Mud and water must stay out of the open end of a steering gear while its tie rod moves. Distances run outward from the start of the housing's seat, with the steering centred.
- Housing seat: 48 mm in diameter, 8 mm long, with a 0.8 mm bead near its outer end.
- Rod: 14 mm, with a groove 12 mm in diameter and 8 mm wide that ends at 112.5 mm. The part is slipped on over the rod.
- The rod moves 55 mm each way and swings 25°.
- A 30 mm ball socket travels inside and must not rub.
- Cable ties, 3.6 mm wide, hold both ends.
- The frame lies 50 mm below the rod's axis.
- Grease inside; sun, salt and grit outside.
- 10,000 a year.

Chloroprene rubber stands grease and weather, and stretches enough for the 12 mm neck to pass over the 14 mm rod. The part is compression moulded on a mandrel and blown off it.

Length decides the folds. The part must shorten from 112.5 to 57.5 mm and stretch to 167.5 mm. Eleven crests at 9.3 mm pitch, with a 1 mm wall, do both. Closed, each fold has about 3.8 mm for a crest 3.2 mm wide. Stretched, it spans 14.8 mm, while a full-size fold has nearly 20 mm of wall to unroll.

The crests reach 65 mm in diameter, well above the frame. The roots keep at least 19 mm of inside radius, 4 mm clear of the socket.

The necks are thicker, 2 mm on the housing and 2.5 mm in the rod's groove, so that the ties can bite. Each ends in a lip that keeps its tie from sliding off.

The part in FreeCAD (millimetres):

```python
"""Right bellows."""

from math import acos, atan2, cos, sin
import FreeCAD as App
import Part
from FreeCAD import Vector

TRAVEL = 55  # each way
MIDDLE = -59  # midway between the ball joints
BARREL_END = 41.5
BOOT_SEAT_R = 24
BOOT_SEAT_L = 8
BEAD_L = 2.7
HOUSING_END = BARREL_END + BOOT_SEAT_L  # stops the right socket
RACK_HALF = HOUSING_END + TRAVEL - MIDDLE
SOCKET_BASE = 19.5
BALL_X = RACK_HALF + SOCKET_BASE
BOOT_GROOVE_D, BOOT_GROOVE_AT, BOOT_GROOVE_W = 12, 22, 8  # near the ball, so that the bellows swings little
FOLD_PITCH = 9.3
RIGHT_CREST_R = 1.6
BOOT_WALL, NECK_WALL, ROOT_RATIO, LEAST_ROOT = 1, 2, 0.75, 20  # the roots pass 4 clear of the sockets
SMALL_NECK_R = 8.5
LIP_W = 1.5
TIE_W = 3.6
TIE_T = 1.2
SEAM_ARC = 1
SEAM_H = 0.15
RIGHT_BOOT_AT = BARREL_END
BOOT_REACH = BALL_X + BOOT_GROOVE_AT + BOOT_GROOVE_W
RIGHT_BOOT_L = MIDDLE + BOOT_REACH - RIGHT_BOOT_AT
RIGHT_CRESTS = [(10 + k * FOLD_PITCH, r) for k, r in enumerate([30, 32] + 7 * [32.5] + [31, 25.5])]
RIGHT_BOOT = (RIGHT_CRESTS, RIGHT_CREST_R, BOOT_SEAT_R, BOOT_SEAT_L, RIGHT_BOOT_L)

ORIGIN, AXIS = Vector(0, 0, 0), Vector(0, 0, 1)


def revolved(*outline):
    """A solid about z, from the corners (r, z) of its half section."""
    points = [Vector(r, 0, z) for r, z in outline]
    return Part.Face(Part.makePolygon(points + points[:1])).revolve(ORIGIN, AXIS, 360)


def boot_skin(crests, crest_r, seat_r, seat_l, length, depth, turn=360):
    """All that lies within the bellows' outside, less depth: arcs at crests and roots, joined by straight flanks."""
    neck, root_r = seat_r + BOOT_WALL, crest_r - BOOT_WALL
    bends = [(Vector(neck + root_r, 0, seat_l - BEAD_L - 0.2), -root_r)]
    for (z, r), (next_z, next_r) in zip(crests, crests[1:]):
        root = max(ROOT_RATIO * min(r, next_r), LEAST_ROOT)
        bends += [(Vector(r - crest_r, 0, z), crest_r), (Vector(root + root_r, 0, (z + next_z) / 2), -root_r)]
    bends += [(Vector(next_r - crest_r, 0, next_z), crest_r), (Vector(SMALL_NECK_R + root_r, 0, length - LIP_W - TIE_W), -root_r)]
    normals = [Vector(1, 0, 0)]
    for (a, p), (b, q) in zip(bends, bends[1:]):
        span = b - a
        angle = atan2(span.z, span.x) - acos((p - q) / span.Length)
        normals.append(Vector(cos(angle), 0, sin(angle)))
    normals.append(Vector(1, 0, 0))

    last = Vector(neck - depth, 0, 0)
    profile = [Part.LineSegment(ORIGIN, last)]
    for (centre, r), before, after in zip(bends, normals, normals[1:]):
        halfway = (before + after).normalize()
        start, middle, end = [centre + normal * (r - depth) for normal in (before, halfway, after)]
        profile += [Part.LineSegment(last, start), Part.Arc(start, middle, end)]
        last = end
    top, top_centre = Vector(SMALL_NECK_R - depth, 0, length), Vector(0, 0, length)
    profile += [Part.LineSegment(last, top), Part.LineSegment(top, top_centre), Part.LineSegment(top_centre, ORIGIN)]
    wire = Part.Wire([curve.toShape() for curve in profile])
    return Part.Face(wire).revolve(ORIGIN, AXIS, turn)


def boot_neck(length):
    """The small neck, which lies in the rod's groove; its lip keeps the tie on."""
    bore, lip, start = BOOT_GROOVE_D / 2, SMALL_NECK_R + TIE_T, length - BOOT_GROOVE_W + 0.5
    return revolved((bore, start), (SMALL_NECK_R - 0.2, start), (SMALL_NECK_R - 0.2, length - LIP_W), (lip, length - LIP_W), (lip, length), (bore, length))


def boot_outside(*sizes):
    """Two halves with a seam between them; the large neck is thick, and its lip keeps the tie on."""
    crests, _, seat_r, _, _ = sizes
    seam, half = boot_skin(*sizes, -SEAM_H, SEAM_ARC), boot_skin(*sizes, 0, 180 - SEAM_ARC)
    neck, lip, end = seat_r + NECK_WALL, seat_r + NECK_WALL + TIE_T, crests[0][0]
    side = seam.fuse(half.rotated(ORIGIN, AXIS, SEAM_ARC))
    side = side.rotated(ORIGIN, AXIS, 90 - SEAM_ARC / 2)
    return (
        side.fuse(side.rotated(ORIGIN, AXIS, 180))
        .fuse(revolved((0, 0), (lip, 0), (lip, LIP_W), (neck, LIP_W), (neck, end), (0, end)))
    )


def boot(*sizes):
    return boot_outside(*sizes).cut(boot_skin(*sizes, BOOT_WALL)).fuse(boot_neck(sizes[-1])).removeSplitter()


result = boot(*RIGHT_BOOT)
Part.show(result)
```
